Where a carrier's end shell meets its side panel, both must be screwed to the frame on one flat backing.

Measure y along the carrier from its middle, x outward from its centre line and z from the floor. The seam is at y = 536. Behind it lie two strips, one for each shell, 28 wide, centred 15 to either side of the seam and reaching from z = 86 to 242. Their backs are at x = 587. M6 screws pass through each strip at z = 102, 164 and 226, and reach 9 mm beyond it.

The frame offers the edge of an upright plate, 10 thick, centred at y = 570, with its edge at x = 577 over the same height. The load is the shells' own hold and knocks in passing. There are four such seams on a carrier, 800 a year.

The backing fills the 10 mm between the frame's edge and the strips, so it is a flat plate of S355, 76 × 156 × 10. It is laser-cut, tapped in a jig and welded to the frame.

The width comes from two things. The plate starts at y = 506, just beyond the far strip, so both strips lie flat on it. It ends at 582, which is 7 past the frame plate's face and leaves a ledge for a fillet weld on that side too.

Six M6 threads stand in two columns, 15 from the seam, at the strips' three heights. Ten millimetres of steel takes the full 9 mm of screw, so no nuts are needed behind a closed shell. The corners have a 4 mm radius.

CAD program (build123d, mm):

```python
"""Seam post. Its origin is on the seam at the middle screws' height, on the face toward the frame: y = 536, z = 164, x = 577 in the brief.
Here x runs along the brief's y, y along its z, and z along its x, outward."""

from functools import cache
from build123d import *

def grid(xs, ys):
    return [(x, y) for x in xs for y in ys]


def pm(*values):
    """Each value on both sides of zero."""
    return [side * v for v in values for side in (-1, 1)]


SEAM_SCREW = 15
SEAM_SCREW_Z = (102, 164, 226)
STRIP_H = 156
SEAM_POST_T, SEAM_POST_W = 10, 76
CUT = Mode.SUBTRACT


def holes(d, at):
    with Locations(*at):
        Circle(d / 2, mode=CUT)


SEAM_TAPS = grid(pm(SEAM_SCREW), [z - SEAM_SCREW_Z[1] for z in SEAM_SCREW_Z])


@cache
def make_seam_post():
    with BuildPart() as p:
        with BuildSketch():
            with Locations((SEAM_POST_W / 2 - 2 * SEAM_SCREW, 0)):
                RectangleRounded(SEAM_POST_W, STRIP_H, 4)
            holes(6, SEAM_TAPS)
        extrude(amount=SEAM_POST_T)
    return p.part


result = make_seam_post()
```
